When a vacuum booster is built or overhauled, the fitter sets the gap between rotor and end wall at 0.15 mm. He does it by packing the flange of the bearing cartridge off the plate's boss face. Please design that packing. Two cartridges per pump need it, and the nominal thickness is 0.5, with 0.2 to 0.8 available.

The cartridge has a spigot of 79.98 and a flange of 106. On a 94 circle the flange has four M6 clamping screws at 45°, an oil hole of 7 at the top, and two M6 jacking screws, left and right, that push against the boss face. The packing must go in and out while the cartridge and its bearing stay in the bore, held off by the jacking screws. The next cartridge stands beside it at 116 centres, so access is from above and below.

The screws clamp with 16 kN. Oil mist surrounds everything. We need packing for 600 cartridges a year.

A full ring could only be changed by drawing the cartridge, so each packing is two half rings, one slipped in from above and one from below.

The inner radius is 40.5 mm, and each half stops 5 short of the centre line. Its opening is then 2 × √(40.5² − 5²) = 80.4 wide, which passes the spigot of 79.98. The two halves leave a gap of 10 on each side, where the M6 jacking screws reach the boss face without touching the packing.

Outside it matches the flange, 106. Two holes of 6.6 take the clamping screws, and one of 7 continues the oil way. The lower half has that hole too, though no oil needs it there, so one shape serves above and below.

It is laser-cut from stainless 304 shim stock, 0.5 thick, and then deburred flat on both faces, holes included: a burr would hold the flange off and take its height from the gap of 0.15. Rolled stock has an even thickness, which is what sets the gap, and other thicknesses can be cut from the same outline.

The model, in build123d:

```python
"""Bearing shim. Half a ring. Chosen from 0.2 to 0.8 thick, a pair sets the rotor's gap at the gear end; they slip in beside the fitted cartridge."""

from functools import cache
from math import cos, radians, sin
from build123d import *

CLEAR = {4: 4.5, 5: 5.5, 6: 6.6, 8: 9, 10: 11, 12: 13.5}
DRILL_POINT = 0.3
SHIM_T, SHIM_BORE, SHIM_SPLIT = 0.5, 81, 10
RETAINER_D = 106
RETAINER_CIRCLE = 94
OIL_HOLE = 7


def polar(r, angle, about=(0, 0)):
    return (about[0] + r * cos(radians(angle)), about[1] + r * sin(radians(angle)))


def circle_of(d, n, start=None, about=(0, 0)):
    """Places on a bolt circle; they straddle the centre lines unless a start is given."""
    return [polar(d / 2, (180 / n if start is None else start) + 360 * k / n, about) for k in range(n)]


def outline(points, plane=Plane.XY):
    """A closed outline; a third number rounds that corner, or chamfers it if it is negative."""
    with BuildSketch() as sketch:
        with BuildLine():
            Polyline(*[p[:2] for p in points], close=True)
        make_face()
        for u, v, size in (p for p in points if len(p) > 2):
            corner = sketch.vertices().sort_by_distance((u, v, 0))[0]
            if size > 0:
                fillet(corner, size)
            else:
                chamfer(corner, -size)
    return plane * sketch.face()


def half_section(points):
    """A sketch of (radius, z), to revolve about Z."""
    return outline(points, Plane.XZ)


def turned(points):
    """A round boss or cutter, to be placed on a piece."""
    with BuildPart() as part:
        revolve(half_section(points))
    return part.part


def placed(tool, faces, places):
    """Copies at places on one face, or on each of several."""
    return [face * Pos(*p) * tool for face in ([faces] if isinstance(faces, Plane) else faces) for p in places]


def cut(tools):
    add(tools, mode=Mode.SUBTRACT)


def drill(faces, places, d, depth, point=False, counterbore=None):
    """Holes from a face into the piece behind it; a blind one ends flat, or in the drill's point if point is set. counterbore: (diameter, depth)."""
    mouth = [(counterbore[0] / 2, 0), (counterbore[0] / 2, -counterbore[1]), (d / 2, -counterbore[1])] if counterbore else [(d / 2, 0)]
    cut(placed(turned([(0, 0), *mouth, (d / 2, -depth), (0, -depth - DRILL_POINT * d * point)]), faces, places))


@cache
def plain_ring(bore, d, length):
    with BuildPart() as part:
        with BuildSketch():
            Circle(d / 2)
            Circle(bore / 2, mode=Mode.SUBTRACT)
        extrude(amount=length)
    return part.part


def level(z):
    return Plane.XY.offset(z)


OIL_HOLES = circle_of(RETAINER_CIRCLE, 1, 90)
RETAINER_HOLES = circle_of(RETAINER_CIRCLE, 4)

with BuildPart() as part:
    add(plain_ring(SHIM_BORE, RETAINER_D, SHIM_T))
    split(bisect_by=Plane((0, SHIM_SPLIT / 2, 0), z_dir=(0, 1, 0)))
    drill(level(SHIM_T), RETAINER_HOLES[:2], CLEAR[6], SHIM_T)
    drill(level(SHIM_T), OIL_HOLES, OIL_HOLE, SHIM_T)

result = part.part
```
